- A base for a sensor mast on the flat top of a robot's sheet cover. It also keeps rain out of the openings below.
- Datum: middle of the cover's inner edge. The flat runs from 0 to 162 mm outward and 122 mm to each side; both outer corners are cut off by 24.6 mm.
- M5 nuts under the cover: 21 and 117 mm out, 104 mm to each side.
- Mast foot on top: M5 bolts from below at 64 and 108 mm out, 57 mm to each side. Nothing may stand proud underneath.
- An M32 cable gland at 81 mm on the centre line, above a 70 mm opening.
- Mast and equipment: about 4 kg, centred 250 mm up, jolted at 3 g (29 N m).
- Outdoors, IP55. 200 a year.

The mast's 29 N m pulls on bolts only 44 mm apart: 670 N a pair. The 2 mm cover would dish under that, so a stiff plate spreads it to four screws near the edges. I take 6 mm of 6061. The bolt heads sink 3.1 mm into the underside and still have 2.9 mm of metal above them.

The outline follows the cover's flat, 1 mm inside its three outer sides. Sealing needs a known squeeze, so a groove 6 mm wide and 1.4 mm deep runs round the underside for a 2 mm foam strip. The plate then seats metal to metal. Every hole lies inside this ring, so the foam stops only water from the sides. Water can still creep down past the screws to the 70 mm opening: all eight countersunk heads must be bedded in sealant, and the gland needs a sealing ring under its flange.

The cover screws are countersunk on top, and the gland's hole is 32.2 mm. Laser cutting gives the outline; drilling, countersinking and groove follow. 6061 needs no paint outdoors.

The model, in FreeCAD:

```python
"""Mast plate. x runs outward, and the brief's datum, the cover's inner edge, lies at x = 125; z runs up from the plate's underside."""

import math
import FreeCAD as App
import Part
from FreeCAD import Vector

BODY_X = 21  # this program's origin, from the robot's middle; MAST_X counts from there too
COVER_L = 746
COVER_W = 416
COVER_CORNER = 75
COVER_RISE = 86
COVER_SEAM = 125
TAN_HIP = math.tan(math.radians(22.5))
TOP_X, TOP_Y = COVER_L / 2 - COVER_RISE, COVER_W / 2 - COVER_RISE
TOP_CORNER = COVER_CORNER - COVER_RISE * (1 - TAN_HIP)
PLATE_T, PLATE_SCREWS = 6, [(x, y) for x in (146, 242) for y in (-104, 104)]
CABLE_X = 206
MAST_GLAND = 32
GASKET_GROOVE = 1.4
DECK_GROOVE_INSET = 6
DECK_GROOVE_W = 6
MAST_X = 228
MAST_BOLTS = [(x, y) for x in (-18, 26) for y in (-57, 57)]
CLEAR = {2.5: 2.9, 3: 3.4, 4: 4.5, 5: 5.5, 6: 6.6, 8: 9}
Z = Vector(0, 0, 1)


def outline(points):
    """A flat face through (x, y) corners; a third number rounds that corner."""
    spots, arcs = [Vector(p[0], p[1], 0) for p in points], []
    for k, p in enumerate(spots):
        r = points[k][2] if len(points[k]) > 2 else 0
        if not r:
            arcs.append((p,))
            continue
        a, b = (spots[k - 1] - p).normalize(), (spots[(k + 1) % len(spots)] - p).normalize()
        half = a.getAngle(b) / 2
        reach = r / math.tan(half)
        arcs.append((p + a * reach, p + (a + b).normalize() * (r / math.sin(half) - r), p + b * reach))
    edges = []
    for arc, following in zip(arcs, arcs[1:] + arcs[:1]):
        if len(arc) == 3:
            edges.append(Part.Arc(*arc).toShape())
        if (following[0] - arc[-1]).Length > 1e-6:
            edges.append(Part.LineSegment(arc[-1], following[0]).toShape())
    return Part.Face(Part.Wire(edges))


def slab(points, thickness):
    return outline(points).extrude(Z * thickness)


def sunk(shape, z, way, points, m, depth):
    """Clearance holes, countersunk for ISO 10642."""
    for x, y in points:
        spot = Vector(x, y, z)
        shape = shape.cut(Part.makeCylinder(CLEAR[m] / 2, depth, spot, way))
        shape = shape.cut(Part.makeCone(1.12 * m, m / 2, 0.62 * m, spot, way))
    return shape


def deck_outline(inset=0):
    x, y, c = TOP_X - inset, TOP_Y - inset, TOP_CORNER - inset * (1 - TAN_HIP)
    return [(COVER_SEAM, -y), (x - c, -y), (x, c - y), (x, y - c), (x - c, y), (COVER_SEAM, y)]


def deck_ring(out):
    """A line so far outside the middle of a bright plate's groove."""
    inset = DECK_GROOVE_INSET - out
    return [(max(x, COVER_SEAM + inset), y, 5 + out) for x, y in deck_outline(inset)]


def deck_band(width, depth):
    return slab(deck_ring(width / 2), depth).cut(slab(deck_ring(-width / 2), depth))


def bright_plate(cable_hole):
    shape = slab([(*p, 2) for p in deck_outline(1)], PLATE_T)
    shape = shape.cut(deck_band(DECK_GROOVE_W, GASKET_GROOVE))
    shape = sunk(shape, PLATE_T, -Z, PLATE_SCREWS, 5, PLATE_T)
    return shape.cut(Part.makeCylinder(cable_hole / 2, PLATE_T, Vector(CABLE_X, 0, 0)))


plate = bright_plate(MAST_GLAND + 0.2)
plate = sunk(plate, 0, Z, [(MAST_X - BODY_X + x, y) for x, y in MAST_BOLTS], 5, PLATE_T)

result = plate
Part.show(result)
```
